A 0.5 kg spray gun hangs beside the tool flange of a painting robot, and this part joins the two. The flange, to ISO 9409-1-40-4-M6, has four M6 threads on a 40 mm circle, a 25 H7 recess 6 mm deep, and a 6 mm pin that stands out 5 mm, 20 mm from the axis; in line with that pin the gun is held by two M6 screws through 12 mm posts, 92 and 116 mm from the axis. A clip for the gun's earth lead needs an M5 thread 46 mm out. Weight, swinging and hoses together load the gun with up to 50 N, under which it may move 0.2 mm at most, and 300 are needed a year.

The bracket is a flat arm that must be stiff and sit exactly. In 8 mm 6061-T6, 50 N at the middle of the gun, about 87 mm beyond the flange rim, bends it by about 0.08 mm. A 4 mm plate would give eight times that, over the 0.2 allowed.

It is 56 mm wide over the flange and tapers to 26 mm at the tip, because the bending falls off towards the gun. A 24.96 mm spigot, 4 mm high, centres it in the recess, and a blind 6.1 mm hole takes the pin, so the gun returns to nearly the same place. The play at spigot and pin, 0.07 mm at 20 mm from the axis, becomes about 0.4 mm either way at the middle of the gun, 112 mm out, which is little beside the width of a spray fan. The heads of the four flange screws are sunk by 4 mm; those of the two gun screws bear on the plain face on the flange side. The M5 thread for the clip goes right through.

Spigot and plate are one piece, so it is milled from thicker plate, spigot side first.

CAD program (build123d, mm):

```python
"""Gun bracket."""

import math
from typing import NamedTuple
from build123d import *

WRIST_L = 125
PITCH = {3: 0.5, 4: 0.7, 5: 0.8, 6: 1, 8: 1.25, 10: 1.5, 12: 1.75, 16: 2}
CLEARANCE = {3: 3.4, 4: 4.5, 5: 5.5, 6: 6.6, 8: 9, 10: 11, 12: 13.5, 16: 18}
HEAD = {3: (5.5, 2.5), 4: (7, 3), 5: (8.5, 4), 6: (10, 5), 8: (13, 6), 10: (16, 8), 12: (18, 10), 16: (24, 14)}  # ISO 4762: head, key
DRILL_POINT = 140
STOCK = 3  # allowance for metal that stands over a machined face
FIT = 0.04
ISO_CIRCLE = 40
ISO_M = 6
ISO_PIN = 6
ISO_RECESS = 25
BRACKET_T, BRACKET_W, BRACKET_TIP_W, BRACKET_L, BRACKET_SPIGOT, BRACKET_SUNK = 8, 56, 26, 130, 4, 4
PIN_L, PIN_IN = 12, 7  # both its holes are blind, so that it cannot fall out
POST_L = 14
POST_AT = (92, 116)


class Clip(NamedTuple):
    """A rubber-lined clamp to DIN 3016-1: it lies on z = 0 with its screw on the z axis, and what it holds runs along y at x = -reach."""
    d: float
    width: float
    band: float
    liner: float
    reach: float
    screw: int

    @property
    def height(self):
        return self.d / 2 + self.liner + self.band

    @property
    def legs(self):
        return 2 * self.band + 0.2


BOND_D = 4
BOND_CLIP = Clip(BOND_D, 12, 0.8, 1.5, 11, 5)
GUN_CLIP = (46, 0)


def on_z(z, way=1, x=0, y=0):
    return Plane((x, y, z), x_dir=(1, 0, 0), z_dir=(0, 0, way))


def polar(r, angle):
    return r * math.cos(math.radians(angle)), r * math.sin(math.radians(angle))


def circle_of(d, n, start=0):
    return [polar(d / 2, start + 360 * k / n) for k in range(n)]


CENTRE = [(0, 0)]


class Holes(NamedTuple):
    """Drilled, tapped or reamed holes in a face whose z points out of the metal."""
    name: str
    face: Plane
    at: list
    d: float
    depth: float
    kind: str = "drill"
    pitch: float = 0
    point: float = DRILL_POINT

    @property
    def pilot(self):
        """Diameter and depth of the drilled hole."""
        if self.kind == "tap":
            return round(self.d - self.pitch, 2), self.depth + 3 * self.pitch
        return (self.d - 0.2, self.depth + 1) if self.kind == "ream" else (self.d, self.depth)


class Bore(NamedTuple):
    """Round seats: steps of (diameter, depth) from a face. A depth of 0 is a spot face; `above` is the metal that may stand over the face."""
    name: str
    face: Plane
    steps: list
    at: list = CENTRE
    above: float = STOCK + 3
    lead: float = 0  # chamfer at the mouth of each step that locates something


class Flat(NamedTuple):
    """A milled flat of w by h with corners of radius r."""
    name: str
    face: Plane
    w: float
    h: float
    r: float = 10
    above: float = STOCK + 3


class Groove(NamedTuple):
    """A ring groove in a face, from diameter `bore` to d."""
    name: str
    face: Plane
    bore: float
    d: float
    depth: float


class Bolts(NamedTuple):
    """A set of screws whose heads bear on `seat`, and that pass through `grip` before their thread takes."""
    seat: Plane
    at: list
    m: int
    length: float
    grip: float

    def tapped(self, name, through=0):
        depth = through + 2 * PITCH[self.m] if through else math.ceil(self.length - self.grip + 2 * PITCH[self.m])
        return Holes(name, self.seat.offset(-self.grip), self.at, self.m, depth, "tap", PITCH[self.m])

    def clear(self, name):
        return Holes(name, self.seat, self.at, CLEARANCE[self.m], self.grip + 0.5)


def revolved(plane, points, at=CENTRE, mode=Mode.ADD):
    """Revolves an outline of (radius, height) about the plane's z, at each place."""
    solid = Solid.revolve(Face(Wire.make_polygon([(r, 0, z) for r, z in points])), 360, Axis.Z)
    add([plane.location * Pos(*p) * solid for p in at], mode=mode)


def rod(plane, d, low, high, at=CENTRE, mode=Mode.ADD):
    revolved(plane, [(0, low), (d / 2, low), (d / 2, high), (0, high)], at, mode)


def pad(plane, w, h, r, height, draft=0.0, both=False, mode=Mode.ADD):
    """A rounded block that rises from the plane."""
    with BuildSketch(plane, mode=Mode.PRIVATE) as outline:
        RectangleRounded(w, h, r)
    extrude(outline.sketch, amount=height, taper=draft, both=both, mode=mode)


def machine(*features):
    """Cuts holes, seats and flats out of the piece that is being built."""
    for f in features:
        if isinstance(f, Holes):
            d, depth = f.pilot
            wide = [(f.d / 2, -f.depth), (d / 2, -f.depth)] if d < f.d else []
            revolved(f.face, [(0, 1), (f.d / 2, 1), *wide, (d / 2, -depth), (0, -depth - d / 2 / math.tan(math.radians(f.point / 2)))], f.at, Mode.SUBTRACT)
        elif isinstance(f, Bore):
            points, top = [(0, f.above)], f.above
            for k, (d, depth) in enumerate(f.steps):
                points += [(d / 2 + f.lead, top), (d / 2, top - f.lead)] if k and f.lead and f.steps[k - 1][0] - d > 3 * f.lead else [(d / 2, top)]
                points.append((d / 2, top := -depth))
            revolved(f.face, [*points, (0, top)], f.at, Mode.SUBTRACT)
        elif isinstance(f, Flat):
            pad(f.face, f.w, f.h, f.r, f.above, mode=Mode.SUBTRACT)
        elif isinstance(f, Groove):
            revolved(f.face, [(f.bore / 2, 0), (f.d / 2, 0), (f.d / 2, -f.depth), (f.bore / 2, -f.depth)], mode=Mode.SUBTRACT)
        else:
            rod(f.face, f.d, -f.bottom, -f.top, f.at, Mode.SUBTRACT)


def turned(outside, inside=None, plane=Plane.XY, mode=Mode.ADD):
    """A round body between two outlines that run the same way."""
    revolved(plane, [*outside, *(inside or [(0, outside[0][1]), (0, outside[-1][1])])[::-1]], mode=mode)


ALONG_X = Plane((0, 0, 0), x_dir=(0, 0, 1), z_dir=(1, 0, 0))  # the flange axis in the frame of the robot's wrist; only the places of the gun screws are used here
ISO_HOLES = circle_of(ISO_CIRCLE, 4, 45)
ISO_PIN_AT = [(ISO_CIRCLE / 2, 0)]


def back_of(plane, by):
    """The plane `by` behind this one, looking the other way."""
    return Plane(plane.offset(-by).origin, x_dir=plane.x_dir, z_dir=-plane.z_dir)


def clip_bolt(at, length, *clips):
    grip = sum(clip.legs for clip in clips)
    return Bolts(at.offset(grip), CENTRE, clips[0].screw, length, grip)


GUN_BOLTS = Bolts(back_of(ALONG_X, -WRIST_L), [(z, 0) for z in POST_AT], 6, 30, BRACKET_T + POST_L)
GUN_CLIP_BOLT = clip_bolt(on_z(BRACKET_T, 1, *GUN_CLIP), 8, BOND_CLIP)  # in the frame of the bracket


def bracket_outline():
    r, tip = BRACKET_W / 2, BRACKET_TIP_W / 2
    reach = BRACKET_L - tip
    angle = math.degrees(math.acos((r - tip) / reach))
    a, (u, v) = polar(r, angle), polar(tip, angle)
    with BuildSketch(mode=Mode.PRIVATE) as outline:
        with BuildLine():
            Line(a, (reach + u, v))
            ThreePointArc((reach + u, v), (BRACKET_L, 0), (reach + u, -v))
            Line((reach + u, -v), (a[0], -a[1]))
            ThreePointArc((a[0], -a[1]), (-r, 0), a)
        make_face()
    return outline.sketch


BRACKET_CUTS = [Holes("flange and gun screws", on_z(0, -1), [*ISO_HOLES, *GUN_BOLTS.at], CLEARANCE[6], BRACKET_T + 0.5), Holes("tool pin", on_z(0, -1), ISO_PIN_AT, ISO_PIN + 0.1, PIN_L - PIN_IN + 0.5)]
BRACKET_HEADS = Bore("screw heads", on_z(BRACKET_T - BRACKET_SUNK), [(HEAD[ISO_M][0] + 1, 0)], ISO_HOLES, BRACKET_SUNK + 1)
BRACKET_CLIP = GUN_CLIP_BOLT.tapped("clip of the bonding lead", through=BRACKET_T)

with BuildPart() as bracket:
    extrude(bracket_outline(), amount=BRACKET_T)
    turned([(ISO_RECESS / 2 - 0.5, -BRACKET_SPIGOT), ((ISO_RECESS - FIT) / 2, 0.5 - BRACKET_SPIGOT), ((ISO_RECESS - FIT) / 2, 0)])
    machine(*BRACKET_CUTS, BRACKET_HEADS, BRACKET_CLIP)

result = bracket.part
```
